Each motor housing on our spraying drone is open underneath. Close it, and let the same part carry the speed controller and lead its heat away.

All positions are from the rotor's axis, x outward along the arm. The housing's flat rim is 44 mm wide and runs from x -58 to x 45, then curves to a nose at x 53. Its front corners have a 4 mm radius and the rear ones are cut off by 3 mm. The opening inside the rim runs from x -54.5 to 49.5 and is 27 mm wide at both ends. M3 threads, 7 mm deep, are at x -52.5 and x 41, each 17.5 mm to either side.

The controller is sealed, 70 x 33 x 16 mm, weighs 95 g and sits at x -34 to 36 on a sticky thermal pad. Water and spray enter the housing from above and must get out. Nothing stands below.

1,200 a year.

The load is only a 95 g controller; heat and drainage decide this part. A flat plate of 5052-H32, 1.5 mm thick, spreads the heat from the pad and gives it off to the air below. It is cut by laser in one pass, with no bends and no tooling.

The outline follows the housing's rim, so no edge stands out to catch. Four 3.4 mm holes match the M3 threads.

Four slots, each 20 x 3 mm, lie across the plate at x -46, -40, 40 and 46. All are beyond the controller's ends at -34 and 36, so the pad keeps its full contact. Water drains at both ends, and air can pass up through the housing. Pairs of narrow slots keep out more stubble and grit than one wide opening would.

The model, in FreeCAD:

```python
"""Housing cover."""

import math

import FreeCAD as App
import Part
from FreeCAD import Vector

M3_CLEAR = 3.4
HOUSING_W, HOUSING_BACK, HOUSING_CHEEK, HOUSING_NOSE = 44, -58, 45, 53
HOUSING_CORNER = 4
COVER_T = 1.5
COVER_SCREWS = [(x, s * 17.5) for x in (-52.5, 41) for s in (1, -1)]
UP = Vector(0, 0, 1)


def housing_outline():
    w = HOUSING_W / 2
    r = HOUSING_CORNER
    c = HOUSING_CORNER - 1

    # nose arc through both cheeks and the tip
    rise = HOUSING_NOSE - HOUSING_CHEEK
    nose_r = (w**2 + rise**2) / (2 * rise)
    nose_x = HOUSING_NOSE - nose_r

    # corner rounding, tangent to the side and to the nose arc
    corner_x = nose_x + math.sqrt((nose_r - r) ** 2 - (w - r) ** 2)
    end = math.atan2(w - r, corner_x - nose_x)
    mid = (end + math.pi / 2) / 2
    arc_x, arc_y = nose_x + nose_r * math.cos(end), nose_r * math.sin(end)
    mid_x, mid_y = corner_x + r * math.cos(mid), w - r + r * math.sin(mid)

    sides = Part.makePolygon([
        Vector(corner_x, w, 0),
        Vector(HOUSING_BACK + c, w, 0),
        Vector(HOUSING_BACK, w - c, 0),
        Vector(HOUSING_BACK, -w + c, 0),
        Vector(HOUSING_BACK + c, -w, 0),
        Vector(corner_x, -w, 0),
    ])
    front = [
        Part.Arc(Vector(corner_x, -w, 0), Vector(mid_x, -mid_y, 0), Vector(arc_x, -arc_y, 0)).toShape(),
        Part.Arc(Vector(arc_x, -arc_y, 0), Vector(HOUSING_NOSE, 0, 0), Vector(arc_x, arc_y, 0)).toShape(),
        Part.Arc(Vector(arc_x, arc_y, 0), Vector(mid_x, mid_y, 0), Vector(corner_x, w, 0)).toShape(),
    ]
    return Part.Face(Part.Wire(sides.Edges + front))


def slot(x, length, width):
    r = width / 2
    y = length / 2 - r
    wire = Part.Wire([
        Part.LineSegment(Vector(x + r, -y, 0), Vector(x + r, y, 0)).toShape(),
        Part.Arc(Vector(x + r, y, 0), Vector(x, y + r, 0), Vector(x - r, y, 0)).toShape(),
        Part.LineSegment(Vector(x - r, y, 0), Vector(x - r, -y, 0)).toShape(),
        Part.Arc(Vector(x - r, -y, 0), Vector(x, -y - r, 0), Vector(x + r, -y, 0)).toShape(),
    ])
    return Part.Face(wire).extrude(UP * COVER_T)


cover = housing_outline().extrude(UP * COVER_T)
holes = [Part.makeCylinder(M3_CLEAR / 2, COVER_T, Vector(x, y, 0)) for x, y in COVER_SCREWS]
# air and drain slots behind and before the controller
slots = [slot(x, 20, 3) for x in (-46, -40, 40, 46)]
cover = cover.cut(holes + slots)

result = cover
Part.show(result)
```
